- Carries and guides one edge of an energy chain beside a robot track, the right one as seen from the tray's near end; a second piece carries the other edge.
- Datum: the chain's side face, and the tray's near end.
- Chain: 180 mm wide, 50 mm high. It lies in the tray from 50 to 2,700 mm.
- Three brackets hold the tray from below, at 452, 1,865 and 3,275 mm. Each has two M6 screws, 26 mm to either side of those points and 10 mm inside the chain's side.
- The chain's fixed end takes one M6 screw at 109 mm, 20 mm inside the chain's side.
- Load: 5 kg a metre.
- Coolant mist and chips.
- 40 a year.

One leg has to carry the chain and the other has to keep it from wandering, so a rolled angle does both without bending or welding. It is S235, 35×35×6 mm, sawn to 3,400 mm, tapped in a jig and painted.

The upright leg stands 2 mm off the chain's side, and the flat leg reaches 27 mm under it. The upright rises 29 mm above the flat leg, over half the chain's height.

The longest span is 1,413 mm. With I ≈ 42,000 mm⁴ it sags about 0.3 mm under 5 kg a metre.

The 6 mm leg takes six turns of M6 thread, so all seven screws go straight into it, without nuts under the chain. The bar runs 125 mm past the last bracket's middle.

CAD program (CadQuery, mm):

```python
"""Inner tray angle. y = 0 is the middle of its length, and the tray's near end is at y = 1700; the chain's side face is at x = 8, and the flat leg's underside at z = 0."""

import cadquery as cq

TRAY_Y = [-738, 675, 2085]
TRAY_X = (-678, -482)
ANGLE = (35, 6, 3400)
TRAY_MID = 510
CHAIN_PITCH = 62.5
CHAIN_Y = -1050
CHAIN_X = sum(TRAY_X) / 2
ANGLE_TAPS = [(18, y + s * 26 - TRAY_MID) for y in TRAY_Y for s in (-1, 1)] + [(CHAIN_X - 70 - TRAY_X[0], CHAIN_Y - CHAIN_PITCH / 2 - TRAY_MID)]
TAP_D = 6

side = -1

leg, t, length = ANGLE
result = (
    cq.Workplane("XZ")
    .polyline([(0, 0), (leg, 0), (leg, t), (t, t), (t, leg), (0, leg)])
    .close()
    .extrude(length / 2, both=True)
    .copyWorkplane(cq.Workplane("XY", origin=(0, 0, t)))
    .pushPoints([(x, side * y) for x, y in ANGLE_TAPS])
    .hole(TAP_D)
)
```
